A drone's light board sheds up to 12 W into an aluminium plate, and we need something between them. Measure from the board's centre.

The board is 51.5 mm across and has live copper on its back, under the emitters. The plate's face is flat metal. Four M3 screws on a 30.5 mm square pull the two together. A socket on the board's back stands up through an opening in the plate, 7 × 15 mm, centred at x = 19 with its long side along y.

The joint must insulate, fill the unevenness of both faces and cost only a few kelvin. It may reach 75 °C. The lens's inner wall is at radius 26.9. Quantity: 3,000 a year.

Grease would carry the heat but cannot be trusted to insulate live copper from aluminium. A sheet of filled silicone does both and yields to uneven faces as the screws tighten.

It is 0.5 mm thick. The contact area is about 1,950 mm², so even at a modest 1 W/m K, 12 W costs 12 × 0.0005/0.00195 = 3 K. A thicker sheet would add heat resistance in proportion.

The disc measures 52.5 mm, 0.5 mm more than the board all round, so a pad laid slightly off-centre still covers the copper. A margin of 1 mm would leave only 26.9 − 26.75 = 0.15 mm to the lens. The holes have 0.1 mm of play on the screws and a die-cut silicone edge can stray by 0.2 mm, so the lens's rim could pinch such a pad and not seat on the plate. The 52.5 mm disc clears the lens by 26.9 − 26.25 = 0.65 mm. Four 3.2 mm holes pass the screws, and a 7 × 15 mm window passes the socket. The outline is flat and the sheet soft, so a steel-rule die cuts it in one stroke.

The model, in FreeCAD:

```python
"""Thermal pad."""

import FreeCAD as App
import Part
from FreeCAD import Vector

M3_CLEAR = 3.2
STACK_PITCH = 30.5  # standard square of flight stacks
LIGHT_D = 51.5
THERMAL_T = 0.5
LIGHT_SOCKET_X, LIGHT_WINDOW = 19, (7, 15)
STACK = [(x * STACK_PITCH / 2, y * STACK_PITCH / 2) for x in (-1, 1) for y in (-1, 1)]


def stack_disc(diameter, thickness):
    disc = Part.makeCylinder(diameter / 2, thickness)
    holes = [Part.makeCylinder(M3_CLEAR / 2, thickness + 2, Vector(x, y, -1)) for x, y in STACK]
    return disc.cut(holes)


def light_window(thickness):
    """Room for the upright socket on the light board's back."""
    width, height = LIGHT_WINDOW
    window = Part.makeBox(width, height, thickness, Vector(LIGHT_SOCKET_X - width / 2, -height / 2, 0))
    corners = [e for e in window.Edges if e.BoundBox.ZLength > thickness / 2]
    return window.makeFillet(2, corners)


pad = stack_disc(LIGHT_D + 1, THERMAL_T)  # past the board all round, yet clear of the lens
pad = pad.cut(light_window(THERMAL_T))

result = pad.removeSplitter()
Part.show(result)
```
